Pumps, filter and valves of a chemical cabinet hang on its rear wall, in acid fumes. That wall is 15 mm PP in two sheets, with an upright seam at x = 650. It must stay unpierced, and a building wall stands behind it. Design what carries the units; 20 a year.

x is from the cabinet's left side, z from the ground, in mm. Screws, all driven from the front:

- two pumps, M8: x 520, z 552, 808, 847, 1103
- damper, M8: x 152, 408, z 1065
- filter, M8: x 210, 270, z 1809
- valve blocks, M6: x 490, 550, z 1284, 1376; and x 490, 610, z 1554, 1646

M8 screws reach 16.4 mm beyond the units, M6 screws 13.4.

Five PP tube clips, 26 wide and 10 high, have their lower edges at (910, 1100), (910, 1700), (740, 510), (520, 1850) and (460, 1850).

Room: x 15 to 938, z 195 to 1985. Allow 50 kg in all.

The rear wall can't be drilled and nobody can reach behind it, so the threads must be in a board in front of it. I use one PP sheet of 845 x 1400 x 20 mm, hot-gas welded to both halves of the wall. PP stands the fumes and welds to the wall.

The 20 mm are for the screws. The M8 ones enter 16.4 mm, two diameters, and end 3.6 mm short of the wall. All sixteen holes are tapped, as no nut could be held behind.

One board instead of several puts every hole in the same routing set-up. The pipes between pumps, damper, filter and valves then find their ends where they should be.

Five grooves in the front, 3 mm deep and 0.4 mm wider than the clips, place these for welding.

The right edge is only 3 mm from the next wall, too close to weld. The weight is still no problem: with the board's own 22 kg, 72 kg x 9.81 / 3090 mm along the other three edges is 0.23 N per mm of weld.

CAD program (build123d, mm):

```python
"""Backboard. x is from the cabinet's left side and y from the ground (the brief's z); z runs from the rear wall's inner face to the front."""

from build123d import *

CUT = Mode.SUBTRACT


def mid(pair):
    return (pair[0] + pair[1]) / 2


def span(pair):
    return pair[1] - pair[0]


def about(centre, size):
    return centre - size / 2, centre + size / 2


def row(count, pitch, centre=0):
    return [centre + (k - (count - 1) / 2) * pitch for k in range(count)]


def grid(us, vs):
    return [(u, v) for u in us for v in vs]


THIN = 10
HOUSING, HOUSING_PLAY = 3, 0.4  # the tube clips stand so deep in their grooves before they are welded, with so much play
BOARD = 20
BOARD_X = (90, 935)
BOARD_Z = (480, 1880)
TUBE_SEAT = 28
PUMP_X = 520
PUMP_Z = (975, 680)
PUMP_SIDE = 140
PUMP_CENTRE = 64
PUMP_HEAD = 54
PUMP_LENGTH = PUMP_CENTRE + 2 * PUMP_HEAD
MANIFOLD = (PUMP_LENGTH + 12, 70, 40)
MANIFOLD_RISE = (PUMP_SIDE + MANIFOLD[2]) / 2
FOOT_PLATE_BOLTS = row(2, 256)
VALVE_X, VALVE_Z, VALVE_COUNTS, VALVE_PITCH = (520, 550), (1330, 1600), (3, 4), 60  # inlet block, outlet block
STATIONS = [row(n, VALVE_PITCH) for n in VALVE_COUNTS]
TUBE_STUB = 50
BASE_SCREWS = [grid(row(2, (n - 2) * VALVE_PITCH), row(2, 92)) for n in VALVE_COUNTS]
FILTER_X = 240
FILTER_Z = 1790
FILTER_SCREWS = grid(row(2, 60), [19])
DAMPER_X, DAMPER_Z = PUMP_X - (MANIFOLD[0] + PUMP_SIDE) / 2 - TUBE_SEAT - TUBE_STUB, PUMP_Z[0] + MANIFOLD_RISE  # close-coupled to the process pump
DRAIN_X = 910
SUMP_LINE_X = 740
(RINSE_X, PURGE_X, DRUM_X), (WASTE_X, SUPPLY_X, FILLING_X, RETURN_X) = ([x + u for u in us] for x, us in zip(VALVE_X, STATIONS))
CLIP_WIDTH, CLIPS = 26, [(DRAIN_X, 1100), (DRAIN_X, 1700), (SUMP_LINE_X, 510), (SUPPLY_X, 1850), (WASTE_X, 1850)]


def pad(xs, ys, zs, r=0, mode=Mode.ADD, plane=Plane.XY):
    """A rectangle with corner radius r, extruded through zs."""
    with BuildSketch(plane.offset(zs[0])) as outline:
        with Locations((mid(xs), mid(ys))):
            RectangleRounded(span(xs), span(ys), r) if r else Rectangle(span(xs), span(ys))
    extrude(outline.sketch, span(zs), dir=plane.z_dir, mode=mode)


def discs(d, points, zs, mode=Mode.ADD, plane=Plane.XY):
    with BuildSketch(plane.offset(zs[0])) as circles:
        with Locations(*points):
            Circle(d / 2)
    extrude(circles.sketch, span(zs), dir=plane.z_dir, mode=mode)


def holes(d, points, zs, plane=Plane.XY):
    discs(d, points, zs, CUT, plane)


def slots(length, width, points, zs, turn=0, plane=Plane.XY):
    with BuildSketch(plane.offset(zs[0])) as outlines:
        with Locations(*points):
            SlotOverall(length, width, rotation=turn)
    extrude(outlines.sketch, span(zs), dir=plane.z_dir, mode=CUT)


def housing(us, vs, face):
    """The groove in one face of a wall that places and carries the edge of another sheet. Its round ends run past that edge."""
    width, length = sorted((span(us) + HOUSING_PLAY, span(vs) + HOUSING_PLAY))
    slots(length + width, width, [(mid(us), mid(vs))], about(face, 2 * HOUSING), 90 * (span(vs) > span(us)))


with BuildPart() as part:
    pad(BOARD_X, BOARD_Z, (0, BOARD))
    holes(8, [*[(PUMP_X, z + v) for z in PUMP_Z for v in FOOT_PLATE_BOLTS], *[(DAMPER_X + u, DAMPER_Z) for u in FOOT_PLATE_BOLTS]], (0, BOARD))
    holes(8, [(FILTER_X + u, FILTER_Z + v) for u, v in FILTER_SCREWS], (0, BOARD))
    holes(6, [(x + u, z + v) for x, z, screws in zip(VALVE_X, VALVE_Z, BASE_SCREWS) for u, v in screws], (0, BOARD))
    for x, z in CLIPS:
        housing(about(x, CLIP_WIDTH), (z, z + THIN), BOARD)

result = part.part
```
